- Rear right upright of a welded battery cabinet frame.
- Datum: inner rear corner on the floor sheet; x outward, y forward, z up, mm. The roof lies at z 1978.5.
- Nine shelf bars, 20 deep and 12 high, are welded against x 0 at y 90 to 110, tops at z 396 and every 177.8 above. Eight bring 225 N each.
- A top brace, 25 high, is welded against x 0 at y 96 to 136.
- Three side braces, 110 high, end at y 140, x 4 to 22, centred at z 320, 1060 and 1800.
- Rear cover: M5 threads at x 15, z 60, 660, 1260, 1860; its side flange passes at x 45.8.
- A harness of up to 48 wires arrives lengthwise at y 105, z 320, then climbs at y 32, tied every 88.9 from z 394 to 1727.
- The bare frame is slung from its posts at z 1895.
- Indoors; 1,000 a year.

One upright takes shelf bars, braces, a cover and a harness. I fold it from 2 mm DC01 as a channel 45 × 140 with 15 mm lips, and powder coat it with the welded frame. The lips stiffen the free edges over the height of almost 2 m.

Load doesn't set the section. Eight bars bring 8 × 225 = 1,800 N, and on about 470 mm² beside the tie slots that is 4 MPa. The depth of 140 gives one flat web for the bars and for the top brace, which reaches y 136, and puts the front face where the side braces end. The width of 45 leaves 0.8 to the cover's flange.

The cover's holes are drawn 2 mm inward, so M5 has 4 mm of thread and the cover lies flat. Sixteen pairs of slots hold the climbing harness, and one pair turned by 90° holds it where it arrives. A 30 mm eye near the top takes the sling.

CAD program (CadQuery, mm):

```python
"""Right rear post. Here y points to the rear, so the brief's y 0 to 140 is y 0 to -140."""

import cadquery as cq

HEIGHT = 2070
FRAME_T = 2
COVER_T = 1.5
M5 = 5
COLLAR_H = 2
DECK = 90
OPENING = 450  # clear width of a 19 in rack, EIA-310
POST_IN, POST_W, POST_D, POST_LIP = OPENING / 2, 45, 140, 15
POST_TOP = HEIGHT - COVER_T
COVER_SCREW_X = 240  # in the posts' faces
SLING_D, SLING_Z = 30, 1985  # eyes in the posts, for the bare frame
SIDE_BRACE_Z = (410, 1150, 1890)
TIE_SLOT, TIE_SPAN = (10, 4), 12  # pairs of slots for cable ties
POST_TIE, CORNER_TIE = 32, 105
REAR_SCREW_Z = (150, 750, 1350, 1950)
ROWS, ROW_PITCH, FIRST_SHELF = 8, 4 * 44.45, 488
SHELF_Z = [FIRST_SHELF + row * ROW_PITCH for row in range(ROWS)]
SPLIT = 82
POLE_Z = SPLIT + 2.8
SIGNS = (-1, 1)

POST_TIE_Z = [level + POLE_Z - drop for level in SHELF_Z for drop in (ROW_PITCH / 2, 0)]

# A lipped channel with its web on x = 0 and its face on y = 0
length = POST_TOP - DECK
upright = (False, True, False)
inside = (
    cq.Workplane("XY", origin=(FRAME_T, -POST_D / 2, 0))
    .box(POST_W - 2 * FRAME_T, POST_D - 2 * FRAME_T, length, centered=upright)
    .edges("|Z")
    .fillet(FRAME_T)
)
mouth = cq.Workplane("XY", origin=(POST_W / 2, -POST_D / 2, 0)).box(
    POST_W, POST_D - 2 * POST_LIP, length, centered=upright
)
post = (
    cq.Workplane("XY", origin=(0, -POST_D / 2, 0))
    .box(POST_W, POST_D, length, centered=upright)
    .edges("|Z")
    .fillet(2 * FRAME_T)
    .cut(inside)
    .cut(mouth)
)

# Extruded, tapped holes in the face
screws = [(COVER_SCREW_X - POST_IN, z - DECK) for z in REAR_SCREW_Z]
collars = (
    cq.Workplane("XZ", origin=(0, -FRAME_T, 0))
    .pushPoints(screws)
    .circle((M5 + FRAME_T) / 2)
    .extrude(COLLAR_H)
)
taps = cq.Workplane("XZ").pushPoints(screws).circle(M5 / 2).extrude(FRAME_T + COLLAR_H)
post = post.union(collars).cut(taps)

# Sling eye and slots for cable ties
sling_eye = (
    cq.Workplane("YZ")
    .center(-POST_D / 2, SLING_Z - DECK)
    .circle(SLING_D / 2)
    .extrude(FRAME_T)
)
post_ties = (
    cq.Workplane("YZ")
    .pushPoints([(-POST_TIE + s * TIE_SPAN / 2, z - DECK) for z in POST_TIE_Z for s in SIGNS])
    .rect(TIE_SLOT[1], TIE_SLOT[0])
    .extrude(FRAME_T)
)
corner_tie = (
    cq.Workplane("YZ")
    .pushPoints([(-CORNER_TIE, SIDE_BRACE_Z[0] - DECK + s * TIE_SPAN / 2) for s in SIGNS])
    .rect(*TIE_SLOT)
    .extrude(FRAME_T)
)

result = post.cut(sling_eye).cut(post_ties).cut(corner_tie)
```
